- Covers the screwed joint at each end of a robot's upper arm, so that no screw heads or steps show.
- Datum: the shoulder of the end flange's 114 mm band, z = 0, with z along the arm.
- End flange: 109 mm cylinder from z = 0 to 13, then a cone down to 93 mm at z = 22.
- Arm tube: 90 mm outside, from z = 22 on.
- Screws: ten countersunk M4 heads round the cylinder at z = 5.4, sunk below its surface.
- Nothing moves here in use. For service the cover is levered off the flange and parked on the tube.
- It can be put on the tube before the end flanges are bonded in.
- Wiped clean, splashed, sometimes bumped by people. Diameter 130 mm at most.
- Needed: 3,000 a year.

A split cover would need a clip and show a gap. Since it can go on before the flanges, I make it a closed ring that never leaves the arm. It has to stretch and be soft to bump against, so it is TPE, injection moulded and parted on its wide end.

The wide end has a 106.6 mm bore for the flange's 109. That 2.2 % stretch holds it without fastenings. This part is 13 mm long and about 4.5 thick, and covers all the screw heads.

From there it tapers from 115.4 mm outside to 94 at z = 27.5, which hides the flange's cone and the step to the tube. The narrow end's bore is 90.2 mm, 0.1 clear of the tube all round, so the collar slides back freely once it is off the flange.

A notch 4 mm wide and 2 deep in the wide edge takes a flat tool to lever it off.

The model, in OpenSCAD:

```openscad
// Collar.

$fn = 240;

skirt_d = 109;
stretch = 0.022;
tube_d = 90;
collar_d = 116;
collar_straight = 13;
collar_l = 27.5;
collar_tip = 94;

// It grips the tube flange's skirt and hides its screws.
module collar_profile() {
    grip = skirt_d / 2 * (1 - stretch);
    lip = tube_d / 2 + 0.1;
    polygon([
        [grip + 0.15, 0],
        [collar_d / 2, 0],
        [collar_d / 2 - 0.3, collar_straight + 0.5],
        [collar_tip / 2, collar_l],
        [lip + 0.2, collar_l],
        [lip, collar_l - 2.5],
        [grip, collar_straight + 0.3]
    ]);
}

difference() {
    rotate_extrude() collar_profile();
    translate([collar_d / 2, 0, 0])
        cube([10, 4, 4], center = true);  // notch to lever it off
}
```
